- Encloses the ram of a linear actuator and stops it from turning.
- Datum: the ram's axis.
- Runner on the ram: 18.6 mm radius, cut off at x ±17 and y ±16; four slots 4.2 mm wide at 45° to the axes, their floors at 16.0 mm radius. An arm on it reaches x = -23 at y -8.4 to -11.6. The runner slides 225 mm and passes on 10 N m, 15 N m at overload.
- Switch strip: 23.7 mm wide, back at x = -26.4, front at -24.8; switches on it reach x = -18.4. It must stay put: its foot stands on the housing's floor, and two ears just above, beside the channel's walls, end 0.1 mm below the tube, at x = -24.8 to -23.7.
- End fittings: a gasketed housing and a cap, 260.35 mm apart between metal stops; each has four M3 screws at (±15.4, ±15.4).
- Optional sensors clip into a dovetail on each y side: 13 mm foot, 3 mm deep.
- No thrust. Rain, wash-down, -25 to +65 °C.
- 20,000 a year.

Ribs, channel, screw ports and sensor grooves run the full length, so one 6063 extrusion forms them all. It is sawn, milled square at the ends and anodised.

Four ribs, 4 mm wide with their tips at 16.4 mm radius, enter the runner's slots with 0.1 mm of play a side and take the torque. The bore is 19 mm in radius, inside a 2.2 mm wall. It is flattened to 32.8 mm across, which leaves 1.8 mm of metal under the sensor grooves.

The switch channel is 24 mm wide. Two small rails hold the strip against its floor, in a gap of 2.0 mm for 1.6 mm of strip. Their lower ends stand over the strip's ears and keep it from sliding up the channel.

The screw ports are extruded at 2.5 mm, the tapping size for M3, so they need no drilling before 11 mm of thread is cut at each end. Each port opens outward through a 1.2 mm slit, so its core in the die hangs on the outer side and needs no bridge of its own.

The part in CadQuery (millimetres):

```python
"""Outer tube."""

import math
import cadquery as cq


def both_sides(*points):
    return [(x, side * y) for x, y in points for side in (-1, 1)]


TUBE_Z0, CAP_Z = 88, 349.5  # heights of the tube's foot and the cap's underside in the actuator; the part itself starts at z = 0
TUBE_GASKET_GAP = 1.15
TUBE_Z1 = CAP_Z - TUBE_GASKET_GAP
TUBE_L = TUBE_Z1 - TUBE_Z0
TUBE_R, CHANNEL_X, CHANNEL_W, CHANNEL_CROWN_R, CHANNEL_CORNER_R = 21.2, -29, 28, 110, 2.5
PORT_XY, PORT_R, PORT_CORE, PORT_SLIT = 15.4, 3.3, 2.5, 1.2
PORTS = both_sides((-PORT_XY, PORT_XY), (PORT_XY, PORT_XY))
LIP_W, GROOVE_MOUTH, GROOVE_FOOT, GROOVE_Y = 17.2, 11.8, 13, 18.2  # dovetail grooves for reed sensors
BORE_R, BORE_FLATS, ROOM_X, ROOM_W = 19, 32.8, -26.6, 24
RAIL_X, RAIL_T, RAIL_H = -24.1, 1, 1.2  # rails that hold the switch strip
KEY_RIB_R, KEY_RIB_W = 16.4, 4  # tip and width of the four ribs that key the rod
PORT_THREAD = 11


def tube_outline():
    """The outer tube's outside: a round body, the switch channel, four screw ports and two sensor grooves."""
    corner_x = CHANNEL_X + CHANNEL_CROWN_R - math.sqrt(CHANNEL_CROWN_R**2 - (CHANNEL_W / 2) ** 2)
    channel = (
        cq.Workplane("XY")
        .moveTo(0, -CHANNEL_W / 2)
        .lineTo(corner_x, -CHANNEL_W / 2)
        .threePointArc((CHANNEL_X, 0), (corner_x, CHANNEL_W / 2))
        .lineTo(0, CHANNEL_W / 2)
        .close()
        .extrude(TUBE_L)
        .edges("|Z")
        .edges("<X")
        .fillet(CHANNEL_CORNER_R)
    )
    body = cq.Workplane("XY").circle(TUBE_R).extrude(TUBE_L).union(channel)
    body = body.union(cq.Workplane("XY").pushPoints(PORTS).circle(PORT_R).extrude(TUBE_L))
    lips = cq.Workplane("XY").rect(LIP_W, 2 * TUBE_R).extrude(TUBE_L).edges("|Z").fillet(1)
    for side in (-1, 1):
        floor, top = side * GROOVE_Y, side * (TUBE_R + 1)
        foot, mouth = GROOVE_FOOT / 2, GROOVE_MOUTH / 2
        groove = (
            cq.Workplane("XY")
            .polyline([(-foot, floor), (foot, floor), (mouth, top), (-mouth, top)])
            .close()
            .extrude(TUBE_L)
        )
        body = body.cut(groove)
        lips = lips.cut(groove)
    return body.union(lips)


def key_ribs(tip_r, width):
    """Four ribs that point inward from behind the screw ports"""
    return (
        cq.Workplane("XY")
        .polarArray(tip_r + 3, 45, 360, len(PORTS))
        .rect(6, width)
        .extrude(TUBE_L)
        .edges("|Z")
        .fillet(0.4)
    )


def bore_outline():
    """The tube's inside: four ribs key the runner, and the switch channel opens off it"""
    room = (
        cq.Workplane("XY")
        .center(ROOM_X / 2, 0)
        .rect(-ROOM_X, ROOM_W)
        .extrude(TUBE_L)
        .edges("|Z")
        .fillet(0.4)
    )
    return (
        cq.Workplane("XY")
        .circle(BORE_R)
        .extrude(TUBE_L)
        .intersect(cq.Workplane("XY").rect(3 * BORE_R, BORE_FLATS).extrude(TUBE_L))
        .union(room)
        .cut(key_ribs(KEY_RIB_R, KEY_RIB_W))
    )


rails = (
    cq.Workplane("XY")
    .pushPoints(both_sides((RAIL_X, ROOM_W / 2)))
    .rect(RAIL_T, 2 * RAIL_H)
    .extrude(TUBE_L)
    .edges("|Z")
    .fillet(0.4)
)
cores = cq.Workplane("XY").pushPoints(PORTS).circle(PORT_CORE / 2).extrude(TUBE_L)

# slits that open the screw ports outward
reach = 12
slits = (
    cq.Workplane("XY")
    .polarArray(math.hypot(PORT_XY, PORT_XY) + reach / 2, 45, 360, len(PORTS))
    .slot2D(reach + PORT_SLIT, PORT_SLIT)
    .extrude(TUBE_L)
)

tube = tube_outline().cut(bore_outline()).union(rails).cut(cores).cut(slits)
for z in (0, TUBE_L - PORT_THREAD):
    tube = tube.cut(
        cq.Workplane("XY").workplane(offset=z).pushPoints(PORTS).circle(3 / 2).extrude(PORT_THREAD)
    )

result = tube
```
